Overhead cameras identify a soccer robot by five coloured dots. This part surrounds the dots on top of the lid and gives them a dark background.
- Datum: robot centre, lid's top face; y points rearwards.
- Dots are card discs 2 mm thick that lie on the lid, tacked with a little glue: one of 50 mm at the centre, four of 40 mm at (±54.8, −35) and (±35, 54.8). They are changed between matches and must not shift sideways.
- The lid has a radius of 90 and a straight front edge at y −79. The part covers it and may not overhang, since 90 is the league's limit.
- Three magnets, 8 mm across and 2 mm high, lie in 8.2 mm seats in the lid, on steel screw heads, at (±81.8, 5.7) and (0, 82). They are to hold the part so that it lifts off by hand; a 10 mm hole in the lid at (0, −60) lets it be pushed up from below.
- Height left under the league's limit: 4 mm.
- Twelve a year.

Black ABS sheet gives the dark surround without paint, and a laser cuts the whole part in one pass, with no tooling.

The sheet is 2 mm thick, the same as the dots, so their faces lie flush and no raised rim shades them from a camera at an angle. That uses half of the height allowed.

The outline is the lid's, drawn in by 0.3 mm all round: radius 89.7, with the flat at 78.7. A plate of the lid's full size has no room for play: the magnets can shift 0.1 mm in their seats, and its rim then stands 0.1 mm outside the league's limit, plus any error of the cut. The smaller outline takes up that shift and leaves 0.2 mm for errors of cutting and gluing. In return, a strip of the lid's edge about 0.3 mm wide stays bare. The holes are 50.3 and 40.3 mm, so a dot drops in with 0.3 mm of play and stays in place. The narrowest web, between an outer dot and the rim, is 89.7 − 65 − 20.15 = 4.55 mm.

The magnets are glued to the underside. The plate needs no holes for screws, and its top stays plain apart from the dots.

The part in build123d (millimetres):

```python
"""Marker plate."""

import math
from build123d import *

LID_R = 90
LID_FLAT = 79
RIM_GAP = 0.3  # keeps the plate inside the lid's edge when the magnets shift
MARKER_T = 2
CENTRE_DOT_D, DOT_D, DOT_R, DOT_OFFSET, DOT_PLAY = 50, 40, 65, 35, 0.3
DOT_FAR = math.sqrt(DOT_R**2 - DOT_OFFSET**2)
FRONT_DOTS = [(s * DOT_FAR, -DOT_OFFSET) for s in (1, -1)]
REAR_DOTS = [(s * DOT_OFFSET, DOT_FAR) for s in (1, -1)]


def deck_outline(radius, flat):
    return Face(Wire.make_circle(radius)) - Face.make_rect(3 * radius, radius).moved(Location((0, -flat - radius / 2)))


with BuildPart() as part:
    extrude(deck_outline(LID_R - RIM_GAP, LID_FLAT - RIM_GAP), MARKER_T)
    Hole((CENTRE_DOT_D + DOT_PLAY) / 2)
    with Locations(*FRONT_DOTS, *REAR_DOTS):
        Hole((DOT_D + DOT_PLAY) / 2)

result = part.part
```
